A small servo's case has two flat joints, and splashes must stay out of both. One seal design should serve the two, so we need 40,000 a year.

Both grooves follow the case's rim. Their outer wall is a rectangle of 39.9 × 19.4 mm with 1.7 mm corners. With the case closed, each is 0.62 mm deep. The lower groove is 1 mm wide. The upper one is 0.95 mm wide, and its inner side is formed by a separate plate, whose six short pads narrow it to 0.86 mm. That side is open where the plate is cut away for screws: 2.5 mm each way at the four corners, and 1.8 mm on each long side. The lower groove's inner wall is missing for about 5 mm on each long side, beside the motor. Small screws close the joints, so the seal shouldn't need much force. There is gear grease on one side and muddy water on the other. The seal is laid in by hand and has to stay put until the cover is on.

A round cord of 0.8 mm is squeezed to 0.62 mm, or by 22%. A round section starts with a narrow contact, which keeps the closing force low. Its 0.50 mm² also fits the 0.53 mm² left at the plate's pads, so the rubber has room to spread.

The ring is moulded to the groove's own course, 38.9 × 18.4 mm along the cord's centre with 1.2 mm corners. A plain O-ring stretched to that shape would pull inward at the corners, where the upper groove has no inner wall, and could be pinched by the cover. This one lies without tension.

Nitrile rubber stands up to grease and water. The mould parts through the middle of the cord, so any flash lies at its inner and outer sides, away from the upper and lower lines that seal.

The part in CadQuery (millimetres):

```python
"""Case seal. A round cord, moulded to the course of its groove so that it lies there without tension."""

import cadquery as cq

CASE_L, CASE_W, CASE_R = 40.5, 20, 2
SEAL_CORD = 0.8
SEAL_WIDTH = 1
SEAL_RIM = 0.3

inset = SEAL_RIM + SEAL_WIDTH / 2
x, y, r = CASE_L / 2 - inset, CASE_W / 2 - inset, CASE_R - inset
path = (
    cq.Workplane("XY")
    .moveTo(r - x, -y)
    .lineTo(x - r, -y)
    .tangentArcPoint((x, r - y), relative=False)
    .lineTo(x, y - r)
    .tangentArcPoint((x - r, y), relative=False)
    .lineTo(r - x, y)
    .tangentArcPoint((-x, y - r), relative=False)
    .lineTo(-x, r - y)
    .tangentArcPoint((r - x, -y), relative=False)
    .close()
)
seal = cq.Workplane("YZ", origin=(r - x, -y, 0)).circle(SEAL_CORD / 2).sweep(path)

result = seal
```
